- Carries a joint's torque from its gear to the neighbouring link: 56 Nm at peak, 117 Nm when the brake is forced.
- Datum: the joint housing's output face, z = 0, with z into the joint.
- Gear output: face at z = −0.5, pilot bore 16.0. Eight M4 threads on a 25 mm circle run from z = 2.5 to 7.5, the first at 22.5°. Two holes for 3 mm dowels lie on the same circle at 0 and 180°.
- Link socket: bore 79.0, from z = −1.2 to −9.7. Ten radial M3 screws at z = −5.45, first at 18°; slot for a 3 mm index pin at 0°.
- A 12.03 mm tube on the axis turns with this piece. Its wires leave toward −z and twist a full turn each way.
- 8,000 a year.

The torque enters on a small circle: 117 Nm at 12.5 mm radius is 9.4 kN. Eight M4 screws at about 4 kN each hold 4.8 kN by friction at 0.15. The two dowels take the rest, 2.3 kN each, on seats 3 mm wide and 2.5 deep, of which the dowel's chamfer takes 0.3. That is about 345 MPa, too much for 6061, so the flange is 7075-T6. It is round, so I turn it, then drill and tap.

The disc is 9.2 mm thick and 78.93 across, a sliding fit in the socket. Screw heads sink into 7.5 mm counterbores, with 4.5 mm of metal left under them. An M4 × 12 then reaches 4.5 mm into the gear's threads. A 15.97 mm pilot centres the flange on the gear.

The tube presses into a 12 mm bore against a step. Below it the opening widens in a rounded bell mouth, so the twisting wires meet no edge.

The model, in FreeCAD:

```python
"""Large output flange."""

import FreeCAD as App
import Part
from FreeCAD import Vector
from math import cos, radians, sin, tan

GAP = 1.2
BAND_STEP = 1.0
SOCKET_WALL = 3.5
INDEX_DEPTH = 5
FIT = 0.03
SPIGOT_FIT = 0.07
LEAD_IN = 0.4
RACE_Z = 0.5
TUBE_WALL = 0.75
MOUTH, MOUTH_R = 1.3, 2.5  # the bell mouth where the bus leaves a flange
DOWEL_LENGTH = 8
DOWEL_SEAT = 2.98  # reamed under size, it grips an ISO 2338 m6 pin
PITCH = {2: 0.4, 2.5: 0.45, 3: 0.5, 4: 0.7, 6: 1.0}
CLEARANCE = {2.5: 2.9, 3: 3.4, 4: 4.5, 6: 6.6}
HEAD = {2.5: 4.5, 3: 5.5, 4: 7, 6: 10}


class Size:
    """One size of joint. z runs from the housing's output face to the cap; the port points along +x."""

    def __init__(self, port_d, band, radials, tube_d, cup_boss, race_floor, pilot_d, flange_screws):
        self.band = band
        self.radials = radials
        self.tube_d = tube_d
        self.pilot_d = pilot_d
        self.flange_screws = flange_screws
        self.seat_d = port_d - 2 * BAND_STEP
        self.socket_d = self.seat_d - 2 * SOCKET_WALL
        self.flange_z = -GAP - band
        self.cup_z = race_floor - RACE_Z
        self.boss_top = self.cup_z + cup_boss
        self.tube_z = self.flange_z + 2.5
        self.tube_bore = tube_d - 2 * TUBE_WALL


LARGE = Size(port_d=88, band=8.5, radials=10, tube_d=12, cup_boss=5,
             race_floor=3, pilot_d=16, flange_screws=(8, 4, 12, 12.5))


def lean(length, angle):
    return length * tan(radians(angle))


def polar(r, angle, z=0):
    return Vector(r * cos(radians(angle)), r * sin(radians(angle)), z)


def around(count, r, z=0, start=0):
    return [App.Placement(polar(r, start + 360 * k / count, z), App.Rotation()) for k in range(count)]


def radials(j, z, r):
    """Places of the radial screws of a connection; their z points outward."""
    outward = App.Placement(Vector(r, 0, z), App.Rotation(Vector(0, 1, 0), 90))
    return [App.Placement(Vector(0, 0, 0), App.Rotation(Vector(0, 0, 1), 360 * (k + 0.5) / j.radials)) * outward
            for k in range(j.radials)]


def index_pin(j, z):
    """The place on a spigot where its index pin stands; z points outward."""
    return App.Placement(Vector(j.socket_d / 2, 0, z), App.Rotation(Vector(0, 1, 0), 90))


def half_section(points):
    """A section to revolve about z, from (radius, z) corners; a third number rounds the corner."""
    corners = [Vector(p[0], 0, p[1]) for p in points]
    ends, edges = [], []
    for k, corner in enumerate(corners):
        if len(points[k]) == 3:
            radius = points[k][2]
            back = (corners[k - 1] - corner).normalize()
            ahead = (corners[(k + 1) % len(corners)] - corner).normalize()
            half = back.getAngle(ahead) / 2
            start = corner + back * (radius / tan(half))
            end = corner + ahead * (radius / tan(half))
            middle = corner + (back + ahead).normalize() * (radius / sin(half) - radius)
            edges.append(Part.Arc(start, middle, end).toShape())
            ends.append((start, end))
        else:
            ends.append((corner, corner))
    for k in range(len(ends)):
        edges.append(Part.LineSegment(ends[k - 1][1], ends[k][0]).toShape())
    return Part.Face(Part.Wire(Part.sortEdges(edges)[0]))


def revolve(section):
    return section.revolve(Vector(0, 0, 0), Vector(0, 0, 1), 360)


def drilled(d, depth):
    """A flat-bottomed or through hole, from z = 0 down."""
    return Part.makeCylinder(d / 2, depth, Vector(0, 0, -depth))


def tapped(d, depth):
    """A blind tapped hole from z = 0 down, drilled two pitches deeper."""
    core, end = (d - PITCH[d]) / 2, -depth - 2 * PITCH[d]
    return revolve(half_section([(0, 0), (d / 2, 0), (d / 2, -depth), (core, -depth), (core, end), (0, end - lean(core, 20))]))


def placed(shape, places):
    return [shape.transformed(place.toMatrix()) for place in places]


def flange_screws(j, z):
    count, _, _, r = j.flange_screws
    return around(count, r, z, 180 / count)


def flange_dowels(j, z):
    return around(2, j.flange_screws[3], z)


def flange_seat(j):
    """The screws end 0.5 short of their threads in the flexspline's boss."""
    return j.boss_top - 0.5 - j.flange_screws[2]


def dowel_foot(j):
    """The dowels pass the bearing's floor, and stand equally deep in flange and flexspline."""
    return (j.cup_z - RACE_Z - DOWEL_LENGTH) / 2


def flange_profile(j):
    r, pilot, tube, c, top = (j.socket_d - SPIGOT_FIT) / 2, (j.pilot_d - FIT) / 2, j.tube_d / 2, 0.3, j.cup_z + 2
    outside = [(r - LEAD_IN, j.flange_z), (r, j.flange_z + LEAD_IN), (r, -RACE_Z), (pilot, -RACE_Z), (pilot, top - c), (pilot - c, top)]
    way = j.tube_bore / 2
    return outside, [(way + MOUTH, j.flange_z), (way, j.flange_z + MOUTH, MOUTH_R), (way, j.tube_z), (tube, j.tube_z), (tube, top - c), (tube + c, top)]


def make_output_flange(j):
    (outside, inside), d = flange_profile(j), j.flange_screws[1]
    flange = revolve(half_section(outside + inside[::-1]))
    holes = placed(drilled(CLEARANCE[d], 12), flange_screws(j, -RACE_Z))
    flange = flange.cut(holes)
    holes = placed(drilled(HEAD[d] + 0.5, 6), flange_screws(j, flange_seat(j)))
    holes += placed(drilled(DOWEL_SEAT, -RACE_Z - dowel_foot(j)), flange_dowels(j, -RACE_Z))
    holes += placed(tapped(3, 6), radials(j, -GAP - j.band / 2, j.socket_d / 2))
    holes += placed(drilled(DOWEL_SEAT, INDEX_DEPTH), [index_pin(j, -GAP - j.band / 2)])
    return flange.cut(holes).removeSplitter()


result = make_output_flange(LARGE)
Part.show(result)
```
